- This part holds the thin skin of a wing arm in shape and passes its air load to the spar.
- Datum: the spar's axis. The spar is a 50 mm tube, and everything is bonded.
- The section is symmetrical. Inside the 0.5 mm skin the half width is 30.3 mm at the spar; forward it is 29.6 at 18 mm and 26.0 at 44 mm; aft it is 29.6 at 18, 26.1 at 44, 24.4 at 52 and 14.7 at 98 mm.
- A thin stringer crosses the arm 104 mm aft. It may have a slot up to 10.2 mm wide for this part.
- Leads of 7, 7 and 5 mm pass 62 mm aft, in a standard grommet for a 28 mm hole.
- Load: about 210 N across the section, in a 2 g turn.
- The skin is laid on last, from the front.
- Number: 384 a year.

The load is small, so 1.2 mm 5052 sheet is enough: on the spar it bears with 210 / (50 × 1.2) = 3.5 MPa. It is laser-cut and folded, with no tool of its own.

The skin needs a broad seat for glue, so there are flanges 12 mm wide. The flanks are curved, and a press brake bends straight lines. One flange from 44 mm aft to 44 mm forward would miss the skin by about 4 mm in its middle. I use three short ones on each side. The two on the curve are 26 mm long and stay within 0.4 mm of it; the third lies on the straight part aft.

A tongue, 10 mm wide and 5 mm long, enters the stringer's slot and sets the rib's place and angle on the round spar while the glue cures. The spar's hole is 50.2 mm, for a 0.1 mm bond. There is a 28.2 mm hole for the grommet, and two more of 24 and 12.2 mm. Anodising keys the glue.

CAD program (build123d, mm):

```python
"""Rib. Six flanges carry the skin. The tongue in the stringer's slot gives it its place and its angle on the spar.
The spar's axis runs along x at y = 0, z = 660; forward is +z."""

import math
from build123d import *

GLUE = 0.1
SPAR_Z = 660
SPAR_D = 50
LEADING_Z = 743
CHORD = 250
SKIN_T = 0.5
NOSE_APEX, NOSE_BEND = 12, 16
HALF_FOIL = [(35.5, LEADING_Z - 85, 230), (23, LEADING_Z - 21, 75)]
TRAILING = (SKIN_T + 0.05, LEADING_Z - CHORD)
AIRFOIL = [TRAILING, *HALF_FOIL, (0, LEADING_Z + NOSE_APEX, NOSE_BEND), *[(-y, z, r) for y, z, r in HALF_FOIL[::-1]], (-TRAILING[0], TRAILING[1])]
RIB_T = 1.2
RIB_BEND_R = 1.5
RIB_TONGUE = (10, 5)
RIB_FLANGE_W, RIB_FLANGES = 12, ((562, 608), (616, 642), (678, 704))  # from and to, on both flanks
STRINGER_Z = 556
HARNESS_Z, HARNESS_D, RIB_NOSE_Z, RIB_NOSE_D = 598, 28, 712, 24
PIN_Z = 569
PIN_D = 12
DOWN = (Align.CENTER, Align.CENTER, Align.MAX)


def path(corners, shift=0.0):
    """Lines and arcs through the corners, moved to the left by shift."""
    points = [Vector(*c[:2]) for c in corners]
    ways = [(b - a).normalized() for a, b in zip(points, points[1:])]
    lefts = [Vector(-w.Y, w.X) for w in ways]
    edges, here = [], points[0] + lefts[0] * shift
    for k, corner in enumerate(corners[1:-1], 1):
        turn = math.atan2(ways[k - 1].cross(ways[k]).Z, ways[k - 1].dot(ways[k]))
        middle = (lefts[k - 1] + lefts[k]).normalized()
        apex = points[k] + middle * (shift / math.cos(turn / 2))
        radius = max(corner[2] - math.copysign(1, turn) * shift, 0) if len(corner) > 2 else 0
        reach = radius * math.tan(abs(turn) / 2)
        start, end = apex - ways[k - 1] * reach, apex + ways[k] * reach
        if (start - here).length > 1e-6:
            edges.append(Edge.make_line(here, start))
        if radius:
            crown = apex + middle * math.copysign(radius / math.cos(turn / 2) - radius, turn)
            edges.append(Edge.make_three_point_arc(start, crown, end))
        here = end
    return [*edges, Edge.make_line(here, points[-1] + lefts[-1] * shift)]


def region(corners, shift=0.0):
    """The face within a path."""
    edges = path(corners, shift)
    first, last = edges[0] @ 0, edges[-1] @ 1
    return Face(Wire(edges if (first - last).length < 1e-6 else [*edges, Edge.make_line(last, first)]))


def wall(corners, thickness, shift=0.0):
    """The section of a sheet that lies left of a path, or right of it if the thickness is negative."""
    one, other = path(corners, shift), path(corners, shift + thickness)
    return Face(Wire([*one, Edge.make_line(one[-1] @ 1, other[-1] @ 1), *other, Edge.make_line(other[0] @ 0, one[0] @ 0)]))


def holes(points, d, depth=None, face=Plane.XY):
    """Holes from a face inward; without a depth they go through everything."""
    with Locations(face), Locations(*points):
        Cylinder(d / 2, depth or 4000, align=DOWN if depth else Align.CENTER, mode=Mode.SUBTRACT)


def flank(z):
    """Where a flange meets the glue on the skin's inside."""
    edges = Wire(path(AIRFOIL, SKIN_T + GLUE))
    return Vector(edges.intersect(Axis((0, z, 0), (1, 0, 0))).vertices().sort_by(Axis.X)[-1].X, z)


SOLID_SEATS = [(SPAR_Z, SPAR_D + 2 * GLUE), (HARNESS_Z, HARNESS_D + 2 * GLUE), (PIN_Z, PIN_D + 2 * GLUE)]

outer, (tongue_w, tongue_l) = RIB_BEND_R + RIB_T, RIB_TONGUE
flanges = [(Vector(0, s * a.X, a.Y), Vector(0, s * b.X, b.Y), s) for a, b in (map(flank, span) for span in RIB_FLANGES) for s in (-1, 1)]
tail = path(AIRFOIL)[0] @ 0.3
section = wall([(-outer - 3, 0), (0, 0, outer), (0, RIB_FLANGE_W)], RIB_T)
with BuildPart() as rib:
    with BuildSketch(Plane.YZ):
        add(region([(tail.X, tail.Y), *AIRFOIL[1:-1], (-tail.X, tail.Y)], SKIN_T + GLUE + outer + 0.5))
        with Locations((0, STRINGER_Z)):
            Rectangle(CHORD, CHORD, align=(Align.CENTER, Align.MAX), mode=Mode.SUBTRACT)
            Rectangle(tongue_w, tongue_l, align=(Align.CENTER, Align.MAX))
    extrude(amount=RIB_T)
    for start, end, side in flanges:
        outward = (end - start).cross(Vector(side, 0, 0))
        extrude(Plane(start, x_dir=outward, z_dir=outward.cross(Vector(1, 0, 0))) * section, (end - start).length, dir=(end - start).normalized())
    for z, d in [*SOLID_SEATS, (RIB_NOSE_Z, RIB_NOSE_D)]:
        holes([(0, z)], d, face=Plane.YZ)

result = rib.part
```
